A robot's fork lowers totes onto its shelves, and while driving each tote must stay where it was put. Two guides, one on each side, are wanted on every shelf.

Datum: the shelf's floor, at the tote's middle plane.
- Tote: 420 mm wide and long, 160 high, up to 30 kg.
- The fork may set it down as much as 20 mm to one side. It must end within 12 mm of the middle.
- Shelf floor: 3 mm sheet steel, flat from 178 to 290 mm out, painted after the guides are on.
- Loads: half of a tote's weight, 150 N, on one guide as it slides into place. Cornering at 1 m/s² adds only 30 N.
- Staff reach in by hand, so no edge may cut.
- With five shelves to a robot, 2,000 a year.

The tote has to be both centred and held, so the guide is a short wall with a sloping top. The wall stands 222 mm from the middle, which leaves the allowed 12 mm. It is 12 mm high, and above it a flare leans out by 14 mm at 45 degrees. A tote 26 mm off is still caught, against the 20 asked.

It is one strip of DC01 sheet, 1.5 mm thick, laser-cut and bent twice. A 36 mm foot lies flat on the shelf, wide enough for spot welds clear of the bend. At 390 mm long it guides nearly the tote's whole side and keeps it from turning.

With 150 N down and 150 N outward at the flare's tip, the root sees 6 N m on 146 mm³, or 41 MPa. Soft sheet is enough.

The cut edges are broken 0.3 mm on both faces before painting. That alone would leave the strip's four corners square and sharp, and two of them stand up at the ends of the flare, where a hand reaches in. All four are therefore rounded to 5 mm in the laser cutting.

The model, in OpenSCAD:

```openscad
// Tote guide.

$fn = 96;

eps = 0.01;

EDGE_BREAK = 0.3;  // on the cut edges that a hand meets

SKIN = 1.5;

// The tote is lowered between two of these, and their flares centre it; y = 0 is the face toward it.
length = 390;
upright = 12;
flare = 14;
foot = 36;
corner = 5;

inside = SKIN;                     // inside radius of the bends
outside = inside + SKIN;
middle = inside + SKIN / 2;
flare_back = outside * tan(45 / 2);  // from the flare's sharp corner to the end of its bend
flare_bend = upright - flare_back;

// The section across the strip, thickness along x, its cut edges brushed on both faces.
module strip() {
    hull() {
        square([SKIN, length - 2 * EDGE_BREAK], center = true);
        square([SKIN - 2 * EDGE_BREAK, length], center = true);
    }
}

// The outline of a flat that runs from a bend to the strip's end.
module outline(reach, inset = 0) {
    hull() {
        translate([-eps, -length / 2 + inset])
            square([eps, length - 2 * inset]);
        for (side = [-1, 1])
            translate([reach - corner, side * (length / 2 - corner)])
                circle(corner - inset);
    }
}

// That flat, with rounded corners and brushed edges, centred on its thickness.
module flat_end(reach) {
    rotate([90, 0, 0])
        hull() {
            linear_extrude(SKIN - 2 * EDGE_BREAK, center = true)
                outline(reach);
            linear_extrude(SKIN, center = true)
                outline(reach, EDGE_BREAK);
        }
}

module bend(start, angle) {
    rotate(start)
        rotate_extrude(angle = angle)
            translate([middle, 0])
                strip();
}

// The guide's section lies in xy here, and its length along z.
module tote_guide() {
    // foot
    translate([outside, outside]) {
        bend(180, 90);
        translate([0, -middle])
            flat_end(foot - outside);
    }

    // upright
    translate([SKIN / 2, flare_bend + eps])
        rotate([90, 0, 0])
            linear_extrude(flare_bend - outside + 2 * eps)
                strip();

    // flare
    translate([outside, flare_bend]) {
        bend(135, 45);
        rotate(45)
            translate([0, middle])
                flat_end(flare * sqrt(2) - flare_back);
    }
}

rotate([90, 0, 90])
    tote_guide();
```
